- Cuts the corner of a card or tag to R3 against a fixed die.
- Datum: own axis, with z = 0 at the face that the driving jaw pushes; z runs toward the die.
- Guide: 8.00 ± 0.015 mm hole with a ridge that keys the punch. It starts at z 9.5 with the tool open.
- Die: 8.06 ± 0.015 mm opening with a convex tongue of R3.00, centred 4.24 mm off the axis, flanks at 110°. Its face is at z 21.4 open and 14.9 shut. The card slot is the 1.95 mm before that face. The punch must leave the slot when open and finish the cut when shut.
- Drive: a fork 5.5 mm wide and 5.8 mm thick, behind z = 0, pushes and pulls. It tilts slightly, and the punch must not follow.
- Load: 690 N, about 1.5 mm off the axis toward the tongue.
- Life: 50,000 corners.
- Volume: 50,000 a year.

Fifty thousand cuts, some in aluminium, call for a hard edge: tool steel O1, hardened to 58 HRC and ground afterwards.

A round bar with one straight groove does both jobs. The groove is the cutting edge, and it keys the punch in its guide. It runs the full length, so a mill can cut it in one pass and one formed wheel can grind it.

The outside is 7.97 mm, which gives 0.015 mm a side in the guide. The groove's radius is 3.045 mm, so it passes the R3 tongue with 0.045 mm. That is more than the 0.021 mm that a leaning punch moves there.

The leading points reach z 17.7. Open, they stand 1.8 mm short of the slot; shut, the whole arc is at least 2.5 mm inside the die. The end slopes by 10°, so the cut starts at both ends of the arc and runs to the middle.

Behind the shoulder, a 5 mm neck 6.1 mm long floats in the fork, 0.25 mm a side and 0.3 mm endwise. A 4 mm cap pulls the punch back.

The model, in FreeCAD:

```python
"""Punch. Along z, with the shoulder that the jaw pushes at z = 0 and the groove toward -x."""

from math import cos, radians, sin, sqrt, tan
import FreeCAD as App
import Part
from FreeCAD import Vector

JAW_BACK = 17.3
NOSE_Y = 11.3
RIB_Y = NOSE_Y - 0.3
SEAT_Y = JAW_BACK - 0.5
BORE = 8
CAP_L = 4
CUT_R, RUN_OUT = 3, 10  # corner of an ISO/IEC 7810 ID-1 card, and the angle at which the cut leaves its edges
GUIDE_GAP, CUT_GAP = 0.015, 0.045  # a side: a punch that leans in its guide still clears the die
PUNCH_D, CUT_X = BORE - 2 * GUIDE_GAP, -CUT_R * sqrt(2)  # the card's edges meet on the punch's axis
PUNCH_TIP, SHEAR = 17.7, 10  # length from the shoulder, and slope of the cutting end
NECK_D = 5
NECK_L = SEAT_Y - RIB_Y + 0.3
NECK_R = 0.2

bottom = -(NECK_L + CAP_L)
length = PUNCH_TIP + NECK_L + CAP_L

# A groove for the card's corner. Its flanks flare away from the card's edges.
radius, flank = CUT_R + CUT_GAP, radians(45 + RUN_OUT)
apex = CUT_X + radius / sin(flank)
arc_x, arc_y = CUT_X + radius * sin(flank), radius * cos(flank)
end_x, end_y = apex - 20 * cos(flank), 20 * sin(flank)
arc = Part.Arc(
    Vector(arc_x, -arc_y, bottom),
    Vector(CUT_X + radius, 0, bottom),
    Vector(arc_x, arc_y, bottom),
)
flanks = Part.makePolygon([
    Vector(arc_x, arc_y, bottom),
    Vector(end_x, end_y, bottom),
    Vector(end_x, -end_y, bottom),
    Vector(arc_x, -arc_y, bottom),
])
groove = Part.Face(Part.Wire([arc.toShape()] + flanks.Edges)).extrude(Vector(0, 0, length))

# The ring around the neck
neck = Part.makeCylinder(BORE, NECK_L, Vector(0, 0, -NECK_L)).cut(
    Part.makeCylinder(NECK_D / 2, NECK_L, Vector(0, 0, -NECK_L))
)
rims = [
    edge for edge in neck.Edges
    if isinstance(edge.Curve, Part.Circle) and abs(edge.Curve.Radius - NECK_D / 2) < 1e-6
]
neck = neck.makeFillet(NECK_R, rims)

# The waste above the sloping cutting end
horn = -BORE / 2 / sqrt(2)
waste = Part.Face(Part.makePolygon([
    Vector(horn, -BORE, PUNCH_TIP),
    Vector(BORE, -BORE, PUNCH_TIP - (BORE - horn) * tan(radians(SHEAR))),
    Vector(BORE, -BORE, PUNCH_TIP + 1),
    Vector(horn, -BORE, PUNCH_TIP + 1),
    Vector(horn, -BORE, PUNCH_TIP),
])).extrude(Vector(0, 2 * BORE, 0))

punch = Part.makeCylinder(PUNCH_D / 2, length, Vector(0, 0, bottom)).cut(groove).cut(neck).cut(waste)

result = punch
Part.show(result)
```
